This shaft takes the drive from a bevel wheel to a crawler's rear wheel and passes it on to a spur gear train; 400 are needed a year. Measured outward from the vehicle's centre plane, the bevel wheel and then the spur gear fill 28 to 52 mm, both with 12 mm hexagon sockets that may shrink a little in hardening. Two 6003 bearings (17 mm bore) stand at 52 to 62 and 82 to 92 with a spacer between, and two 20 mm lip seals at 93 to 103. The wheel's hub is centred by a 20 mm bore from 106 to 108.5, has a slot 14 mm wide from 108.5 to 117, where it bottoms, and is held by an M8 screw. Peak torque is 15 Nm at 66 rpm, and the wheel may load the shaft with 110 N as far out as 160 mm. The torque comes in at the bevel wheel's teeth, whose middle lies at 28.5 mm and 18.9 mm from the axis. Outside the seals there is sewage with grit.

Grit under a seal lip cuts a soft shaft, and sewage rusts a plain one. I choose 420 stainless, which resists the water and can be induction hardened on the seal track, then ground. The rest is turned from bar, with hexagon and flats milled.

The hexagon is 11.88 across flats, which leaves 0.12 for sockets that move in hardening. At 15 Nm its torsion is 15,000 / (0.188 × 11.88³) = 48 MPa. The force on the bevel wheel's teeth, 15,000 / 18.9 = 794 N, also bends it: at the inner bearing's face, 23.5 mm away, with 18.7 Nm, or 18,700 / (0.104 × 11.88³) = 107 MPa. Together that is √(107² + 3 × 48²) = 136 MPa, which 420 bears even when annealed, as it then yields near 345 MPa. The 17 mm journal steps up to 20 mm at 92, and that shoulder stops the outer bearing. The inner end stops at 28.2, 0.2 short of the bevel wheel's face, so a washer on its M4 thread clamps gears, bearings and spacer against the shoulder. The wheel load bends the journal at the outer bearing with 110 × 73 = 8 Nm, or 17 MPa. Flats 13.96 apart drive the wheel, and an M8 thread 13 mm deep draws it onto the end face.

CAD program (build123d, mm):

```python
"""Drive axle."""

import math
from collections import namedtuple
from build123d import *

SLIP = 0.04  # off the diameter of a spigot or journal
HEX_PLAY = 0.04  # off a shaft's width across flats
QUENCH_PLAY = 0.12  # off an axle's hexagon, whose gears are hardened after broaching
PITCH = {1.6: 0.35, 2: 0.4, 2.5: 0.45, 3: 0.5, 4: 0.7, 5: 0.8, 6: 1.0, 8: 1.25, 12: 1.5, 16: 2}  # ISO coarse; M12 x 1.5 for glands
DRILL_POINT = 140
BEARINGS = {"6003": (17, 35, 10), "6902": (15, 28, 7), "3201": (12, 32, 15.9), "6802": (15, 24, 5), "726A": (6, 19, 6), "6903": (17, 30, 7), "6901": (12, 24, 6)}
AXLE_HEX = 12
BEVEL_IN = 28
BEARING_IN = 52
SPACER_T = 20
SEAL_T = 5
BOSS_LIP = 2
AXLE_D = 20
AXLE_FLATS = 14
X, Y, Z = Vector(1, 0, 0), Vector(0, 1, 0), Vector(0, 0, 1)
Stub = namedtuple("Stub", "collar boss hub register end web")  # places along an axle, from its outer bearing to the wheel screw
LONG, SHORT = (Stub(collar, boss, boss + 1, boss + 3.5, boss + 12, boss + 17)
               for spacer in (SPACER_T, 0) for collar in [BEARING_IN + 2 * BEARINGS["6003"][2] + spacer] for boss in [collar + 1 + 2 * SEAL_T + BOSS_LIP])
Bow = namedtuple("Bow", "x y radius")  # an arc to this point; a positive radius turns left
Bore = namedtuple("Bore", "kind at way d depth through pitch mouth sink")


def polar(r, *angles):
    return [(r * math.cos(math.radians(a)), r * math.sin(math.radians(a))) for a in angles]


def ring(pcd, count, start=0):
    return polar(pcd / 2, *(start + 360 * k / count for k in range(count)))


def path(*corners):
    """A closed run of lines and arcs. A corner is (x, y), (x, y, radius) or (x, y, -chamfer)."""
    run = []
    for before, corner, after in zip(corners[-1:] + corners, corners, corners[1:] + corners[:1]):
        here, size = Vector(corner[:2]), sum(corner[2:])
        if not size:
            run.append(corner[:2])
            continue
        back, on = ((Vector(p[:2]) - here).normalized() for p in (before, after))
        leg = size / math.tan(math.radians(back.get_angle(on)) / 2) if size > 0 else -size
        start, end = (tuple(here + way * leg)[:2] for way in (back, on))
        run += [start, Bow(*end, math.copysign(size, on.cross(back).Z)) if size > 0 else end]
    return run


def region(run, plane=Plane.XY):
    """The face inside a run, on a plane."""
    edges = []
    for a, b in zip(run, run[1:] + run[:1]):
        p, q = Vector(a[:2]), Vector(b[:2])
        if (q - p).length < 1e-6:
            continue
        if isinstance(b, Bow):
            sag = abs(b.radius) - math.sqrt(max(b.radius**2 - (q - p).length ** 2 / 4, 0))
            edges.append(Edge.make_three_point_arc(p, (p + q) / 2 + (q - p).normalized().cross(Z) * math.copysign(sag, b.radius), q))
        else:
            edges.append(Edge.make_line(p, q))
    face = Face(Wire(edges))
    return plane * (face if face.normal_at().Z > 0 else -face)


def rounded(w, h, r=0, x=0, y=0):
    return path(*((x + i * w / 2, y + j * h / 2, r) for i, j in ((-1, -1), (1, -1), (1, 1), (-1, 1))))


def disc(d, x=0, y=0):
    return rounded(d, d, d / 2, x, y)


def hexagon(af):
    return ring(af / math.cos(math.pi / 6), 6)


def prism(run, axis, start, end, mode=Mode.ADD):
    """Extrudes a run along an axis. Its coordinates are (y, z) along X, (x, z) along Y and (x, y) along Z."""
    plane, way = {"X": (Plane.YZ.offset(start), X), "Y": (Plane.XZ.offset(-start), Y), "Z": (Plane.XY.offset(start), Z)}[axis]
    extrude(region(run, plane), amount=abs(end - start), dir=way * math.copysign(1, end - start), mode=mode)


def cut(run, axis, start, end):
    prism(run, axis, start, end, Mode.SUBTRACT)


def spin(profile, mode=Mode.ADD):
    """Revolves a profile (radius, z) about Z."""
    revolve(region(profile, Plane.XZ), Axis.Z, mode=mode)


def flats(section, start, end):
    """Mills a shaft down to a section between two heights."""
    with BuildPart(mode=Mode.PRIVATE) as waste:
        prism(disc(60), "Z", start, end)
        cut(section, "Z", start, end)
    add(waste.part, mode=Mode.SUBTRACT)


def tapped(at, way, m, depth, through=False, pitch=None):
    return Bore("tap", Vector(at), way, m, depth, through, pitch or PITCH[m], 0, 0)


def point_length(d):
    return d / 2 / math.tan(math.radians(DRILL_POINT / 2))


def pilot_size(hole):
    return hole.d - (0.2 if hole.kind == "seat" else hole.pitch)


def pilot_depth(hole):
    return hole.depth + (0 if hole.through else 0.8 if hole.kind == "seat" else 1.6 * hole.pitch)


def drill(holes):
    """Cuts a list of holes into the piece being built."""
    tools = []
    for hole in holes:
        r, core = hole.d / 2, pilot_size(hole) / 2
        run = [(0, 0), (r, 0)]
        if hole.sink:
            run = [(0, 0), (hole.mouth / 2, 0), (hole.mouth / 2, hole.sink), (r, hole.sink)]
        elif hole.mouth:
            run = [(0, 0), (hole.mouth / 2, 0), (r, hole.mouth / 2 - r)]
        run.append((r, hole.depth))
        if hole.through or hole.kind in ("mill", "flat") or hole.kind == "seat" and hole.d >= 8:
            run.append((0, hole.depth))
        else:
            run += [(core, hole.depth), (core, pilot_depth(hole)), (0, pilot_depth(hole) + point_length(2 * core))]
        tools.append(Plane(hole.at, z_dir=hole.way) * Solid.revolve(region(run, Plane.XZ), 360, Axis.Z))
    if tools:
        add(tools, mode=Mode.SUBTRACT)


JOURNAL_D, AXLE_SEAT, AXLE_BEARING_W = BEARINGS["6003"]


def axle_profile(start, stub, stock=0):
    """stock: left on the seals' track, which is hardened and ground."""
    r, journal_r, hex_r = (AXLE_D - SLIP) / 2 + stock, JOURNAL_D / 2, 6.8
    return path((0, start), (hex_r, start, -0.5), (hex_r, BEARING_IN + 0.2), (journal_r, BEARING_IN + 0.2, -0.3), (journal_r, stub.collar), (r, stub.collar, -0.5 - stock), (r, stub.end, -0.8 - stock), (0, stub.end))


def axle_holes(start, stub):
    return [tapped((0, 0, start), Z, 4, 10), tapped((0, 0, stub.end), -Z, 8, 13)]


DRIVE_AXLE_START = BEVEL_IN + 0.2
start = DRIVE_AXLE_START
stub = LONG
stock = 0

with BuildPart() as shaft:
    spin(axle_profile(start, stub, stock))
    flats(hexagon(AXLE_HEX - QUENCH_PLAY), start, BEARING_IN + 0.2)
    flats(rounded(AXLE_FLATS - HEX_PLAY, 30), stub.register - 0.2, stub.end)
    drill(axle_holes(start, stub))

result = shaft.part
```
